- Buffer that lets a seat's backrest give under a lean and pushes it back. One in the tail of each post: 120,000 a year.
- The tail is a 22 mm square steel tube with 1.2 mm walls, centred on the hinge axis. The buffer's centre is 42 mm below that axis.
- Datum: the rear wall's inner face, on which the buffer stands. That wall has a 5 mm hole; the front wall has a 14 mm hole opposite.
- A fixed steel face waits in front. At rest it is tilted 6 degrees to the tail, and the buffer should just touch it. After 6 degrees of swing the tail's front wall lies flat on it and takes over.
- Wanted: about 570 N at the end of that travel.
- It must stay in when the seat is folded and the face is gone.
- Rain, frost; two-part moulds only.

A steel coil of this force would need a seat at both ends and could rust. A solid block of polyurethane (TPU, 90 Shore A) does the work in one moulding.

To touch the tilted face at rest it must be 24.9 mm long, which puts its nose 4.1 mm outside the tail. The full swing squeezes it by that, a sixth of its length. With a modulus near 32 MPa, 110 mm² over 24.9 mm gives about 140 N/mm, or some 570 N. A sample must confirm this.

The body tapers from 13 to 12 mm, as draft and as room to bulge in the 14 mm hole. Its nose is rounded by 2.5 mm, because the face meets it at an angle. A 4 mm blind bore from the nose thins the section for moulding and stops 4 mm above the foot.

Behind, a 4.8 mm stem ends in a 5.8 mm barb that snaps through the 5 mm hole. The barb is soft enough to strip from a plain mould.

The model, in CadQuery:

```python
"""Spring. It stands on the tail's rear wall, and its nose bears on the stop plate. In 90 Shore A it gives about 140 N a mm, and
is squeezed by a sixth when the tail lands on the plate, at some 280 N on the middle of the back, friction aside."""

from math import cos, radians, sin
import cadquery as cq

TUBE = 22
WALL = 1.2
GIVE = 6
SPRING_DROP, SPRING_D, SPRING_TIP, NOSE_R, SPRING_BORE, SPRING_FLOOR = 42, 13, 12, 2.5, 4, 4  # a polyurethane spring in each tail
STEM_D = 4.8
BARB_D = 5.8
BARB_L = 2
NOSE = (TUBE / 2 - NOSE_R + (SPRING_DROP - SPRING_TIP / 2 + NOSE_R) * sin(radians(GIVE))) / cos(radians(GIVE)) + NOSE_R
SPRING_L = NOSE + TUBE / 2 - WALL

neck = -WALL - 0.2
section = [
    (0, neck - BARB_L), (STEM_D / 2 - 0.4, neck - BARB_L), (BARB_D / 2, neck - 0.5), (BARB_D / 2, neck), (STEM_D / 2, neck),
    (STEM_D / 2, 0), (SPRING_D / 2, 0), (SPRING_TIP / 2, SPRING_L), (SPRING_BORE / 2 + 0.2, SPRING_L),
    (SPRING_BORE / 2 - 0.2, SPRING_FLOOR), (0, SPRING_FLOOR),
]
spring = (
    cq.Workplane("XZ")
    .polyline(section).close()
    .revolve(360, (0, 0, 0), (0, 1, 0))
    .faces(">Z").edges(cq.selectors.RadiusNthSelector(-1)).fillet(NOSE_R)
)

result = spring
```
